A camera head tilts between two side brackets under a drone's nose. This is the right-hand one, the side where the servo inside the head drives against the bracket.

Datum: tilt axis at the head's middle; x right, y to the tail, z up.

- The servo's output is a 12-tooth spline, 3.9 across, from x 9.3 to 13.5, with an M1.6 thread in its end; the screw's head is 2.8 x 0.8. Peak torque is 25 mN m. The shaft has 0.05 mm of play a side in the servo's case.
- The head's side face is at x 13.2. Round the spline it has a 7.2 mm bore, 2.5 deep, and the bracket must carry the head there.
- The mount above has its underside at z 17. A block under it has its side face at x 13.5, with a pilot for a 1.7 mm screw at y 12.7, z 14.
- Stay within x 22 and above z -14.

We build 100,000 a year; the bracket hangs on soft cushions, so keep it light.

Torque isn't the difficulty: 25 mN m is 13 N at the spline's edge. The bracket hangs on one screw and can swing about it until its top edge bears on the mount, at worst 1.5 mm from the screw. That is 25 / 1.5 = 17 N, or 17 / (1.7 x 1.2) = 8 MPa on the wall of the screw's hole, where PC-ABS bears about 50. Light weight and a true pivot matter more.

I mould a hollow shell in PC-ABS, 6 mm deep with 1.1 mm walls, open towards the head. It is round about the axis, with 8.5 mm radius, and runs up and back to the mount. A rib joins the pivot to the screw boss, straight along the load.

The pivot is a 7.1 mm journal that reaches 2.2 mm into the head's 7.2 bore, with a tapered tip to find it. It is there to spare the servo's shaft, so it must have less play than the shaft's 0.07 mm a side, 0.02 in its socket and 0.05 in the servo. A 7.0 mm journal would have 0.1, and the shaft would carry the camera first. At 7.1 mm the journal has 0.05 a side behind its tip and, as its draft thickens it, 0.03 at the bore's mouth. Inside is the matching 12-tooth socket, 0.04 mm larger than the spline. The M1.6 screw goes in from outside through a 4 mm recess, and the upper screw sits in a recess of its own.

All these features lie along the tilt axis, so a plain two-plate mould draws them without slides.

CAD program (build123d, mm):

```python
"""Cheek right."""

import math
from functools import cache
from build123d import *

WALL = 1.2
DRAFT = 1.0
RIB_DRAFT = 0.6
CLEAR = 1.9
HEAD_ROOM = 3.6
TILT_Z = 22.2
HEAD_WALL = 1.1
JOURNAL_D = 7.1  # in the head's 7.2 bore it has less play than the servo's shaft, and so carries the camera
JOURNAL_X = 11
SPLINE_TEETH = 12
CHEEK_X, CHEEK_R, CHEEK_SCREW = (13.5, 19.5), 8.5, (12.7, 14)
SERVO_TOP = 9.3
SPLINE_D = 3.9
SPLINE_L = 4.2
PLATE_Z = 39.2
SUB = Mode.SUBTRACT


def tan(degrees):
    return math.tan(math.radians(degrees))


def belt(circles, inset=0):
    """The face inside a belt laid anticlockwise round circles (x, y, r); a negative r is a hollow."""
    rings = [(Vector(x, y), r - inset) for x, y, r in circles]
    runs = []
    for (a, ra), (b, rb) in zip(rings, rings[1:] + rings[:1]):
        way = math.atan2((b - a).Y, (b - a).X) - math.acos((ra - rb) / (b - a).length)
        out = Vector(math.cos(way), math.sin(way))
        runs.append((a + out * ra, b + out * rb))
    edges = []
    for (_, came), (start, end) in zip(runs[-1:] + runs[:-1], runs):
        edges += [Edge.make_tangent_arc(start, start - end, came), Edge.make_line(start, end)]
    return Face(Wire(edges))


def rounded(corners, insets=0):
    """The circles that round a polygon (x, y, r), anticlockwise, whose sides are moved in by insets."""
    insets = insets if isinstance(insets, list) else [insets] * len(corners)
    spots, circles = [Vector(*c[:2]) for c in corners], []
    for k, corner in enumerate(corners):
        a, b = (spots[k] - spots[k - 1]).normalized(), (spots[(k + 1) % len(spots)] - spots[k]).normalized()
        turn = a.X * b.Y - a.Y * b.X
        r = max(corner[2] - min(insets[k - 1], insets[k]), 0.3) if turn > 0 else -max(corner[2] + insets[k], 0.3)
        centre = spots[k] + (b * (insets[k - 1] + r) - a * (insets[k] + r)) / turn
        circles.append((centre.X, centre.Y, r))
    return circles


def oblong(x, y, w, h, r=0.4):
    return [(x + sx * w / 2, y + sy * h / 2, r) for sx, sy in ((1, -1), (1, 1), (-1, 1), (-1, -1))]


def stack(levels, mode=Mode.ADD, plane=Plane.XY):
    """A ruled loft through (height, face)."""
    return loft([plane.offset(z) * face for z, face in levels], ruled=True, mode=mode)


def pad(corners, z0, z1, draft=DRAFT, mode=Mode.ADD, plane=Plane.XY, inset=0):
    """A rounded polygon at z0 that narrows towards z1."""
    return stack([(z0, belt(rounded(corners, inset))), (z1, belt(rounded(corners, inset + abs(z1 - z0) * tan(draft))))], mode, plane)


def post(x, y, d, z0, z1, draft=RIB_DRAFT, mode=Mode.ADD, plane=Plane.XY):
    """A round post or hole, d across at z0, that narrows towards z1."""
    foot = Plane(plane.from_local_coords((x, y, z0)), plane.x_dir, plane.z_dir * (1 if z1 > z0 else -1))
    tip = d / 2 - abs(z1 - z0) * tan(draft)
    solid = Solid.make_cone(d / 2, tip, abs(z1 - z0), foot) if draft else Solid.make_cylinder(d / 2, abs(z1 - z0), foot)
    return add(solid, mode=mode)


def star(d, teeth, depth):
    """A serrated spline's section."""
    return Face(Wire.make_polygon([Vector(d / 2 - depth * (k % 2), 0).rotate(Axis.Z, 180 * k / teeth) for k in range(2 * teeth)]))


def cheek_plan(inset=0):
    top = PLATE_Z - TILT_Z
    return belt([(0, 0, CHEEK_R), (14.2, top - 5, 1.6), (14.2, top - 1.6, 1.6), (6.8, top - 1.6, 1.6)], inset)


def cheek_shell():
    """A right-hand cheek with its journal, open towards the head."""
    inner, outer = CHEEK_X
    with BuildPart(mode=Mode.PRIVATE) as room:
        stack([(inner, cheek_plan(HEAD_WALL)), (outer - HEAD_WALL, cheek_plan(HEAD_WALL + 0.08))], plane=Plane.YZ)
        pad(oblong(CHEEK_SCREW[0] + 2, CHEEK_SCREW[1] + 2, 9.8, 9.8, 2.7), inner, outer, -RIB_DRAFT, SUB, Plane.YZ)
        pad(oblong(9, 0, 14, 1.1), inner, outer, -RIB_DRAFT, SUB, Plane((0, 0, 0), (0, *CHEEK_SCREW), (1, 0, 0)))
    stack([(inner, cheek_plan()), (outer, cheek_plan((outer - inner) * tan(DRAFT)))], plane=Plane.YZ)
    fillet(faces().sort_by(Axis.X)[-1].edges(), 1.2)
    add(room.part, mode=SUB)
    post(0, 0, JOURNAL_D, JOURNAL_X + 0.4, outer - 0.5, -RIB_DRAFT, plane=Plane.YZ)
    post(0, 0, JOURNAL_D, JOURNAL_X + 0.4, JOURNAL_X, 25, plane=Plane.YZ)
    post(*CHEEK_SCREW, HEAD_ROOM, outer, inner + WALL, DRAFT, SUB, Plane.YZ)
    post(*CHEEK_SCREW, CLEAR, outer, inner - 0.1, 0, SUB, Plane.YZ)


@cache
def make_cheek_right():
    with BuildPart() as cheek:
        cheek_shell()
        end = SERVO_TOP + SPLINE_L  # the socket for the servo's spline and its screw
        extrude(Plane.YZ.offset(JOURNAL_X) * star(SPLINE_D + 0.04, SPLINE_TEETH, 0.3), end - JOURNAL_X, mode=SUB)
        post(0, 0, 4, CHEEK_X[1], end + WALL, DRAFT, SUB, Plane.YZ)
        post(0, 0, 1.8, CHEEK_X[1], end - 0.1, 0, SUB, Plane.YZ)
    return cheek.part


result = make_cheek_right()
```
